- Carries the two limit switches of a vertical axis on the front of a mast tube.
- Tube face: 50 mm wide, wall 5 mm, with six M4 threads in one upright row at 430 mm pitch. The row's middle is the datum.
- Switches: 835 mm below and 945 mm above the datum. The setter must be able to shift each one along and lock it.
- Each switch is 14 mm thick and fixed by two M4 screws, 18 mm apart.
- The flag that trips them passes 36 mm in front of the tube; the sensing gap should be 2 mm.
- No load beyond the switches' weight. The hall may change by 20 °C.
- 40 a year.

A switch that can be shifted and locked asks for a slot, and stock aluminium profile brings one along. I saw a 30 x 20 mm bar with an 8 mm T-slot to 2,200 mm, which leaves 25 mm beyond the outer screws.

The height follows from the flag: 36 less 14 for the switch and 2 for the gap is 20 mm.

The fixing screws sit at the bottom of the slot. Their 7 mm heads pass its 8.2 mm mouth. They reach 0.8 mm into the path of the switches' slot nuts, so the nuts go in first, and each switch can be shifted between two screws. The floor under them is 7.5 mm thick, so an M4 x 12 reaches 4.5 mm into the wall. The six holes are 5.5 mm wide. That takes up pitch errors over the 2,150 mm row and the aluminium's extra growth, about 0.25 mm at each end. Anodising finishes it.

The part in build123d (millimetres):

```python
"""Lift track. It lies along x, which points up on the mast; x = 0 is the middle of the screw row, and z = 0 the tube's face."""

from build123d import *

CLEARANCE = {3: 3.4, 4: 4.5, 5: 5.5, 6: 6.6, 8: 9, 10: 11, 12: 13.5, 16: 17.5}
SLOT = [(4.1, 0), (4.1, 4.3), (10, 4.3), (10, 7), (4.5, 12.5)]  # T-slot 8 of the 40 series: half width, depth
TRACK_W = 30
TRACK_H = 20
TRACK_HOLES = (6, 430)
LIFT_TRACK_L = 2200
UP = Rot(0, 0, 0)


def at(x=0, y=0, z=0, facing=UP, spin=0):
    return Pos(x, y, z) * facing * Rot(0, 0, spin)


def spaced(count, pitch):
    return [(k - (count - 1) / 2) * pitch for k in range(count)]


def holes(face, points, d, depth):
    """Holes from a face, against its normal."""
    with Locations(*[face * Pos(*p) for p in points]):
        Cylinder(d / 2, depth, align=(Align.CENTER, Align.CENTER, Align.MAX), mode=Mode.SUBTRACT)


SLOT_OUTLINE = [(-x, -depth) for x, depth in SLOT] + [(x, -depth) for x, depth in SLOT[::-1]]


def track_section():
    with BuildSketch(Plane.YZ) as section:
        RectangleRounded(TRACK_W, TRACK_H, 1, align=(Align.CENTER, Align.MIN))
        with Locations((0, TRACK_H)):
            Polygon(*SLOT_OUTLINE, align=None, mode=Mode.SUBTRACT)
    return section.sketch


length = LIFT_TRACK_L

with BuildPart() as track:
    extrude(track_section(), length / 2, both=True)
    holes(at(z=TRACK_H), [(x, 0) for x in spaced(*TRACK_HOLES)], CLEARANCE[5], TRACK_H)  # wide round M4, for the long row

result = track.part
```
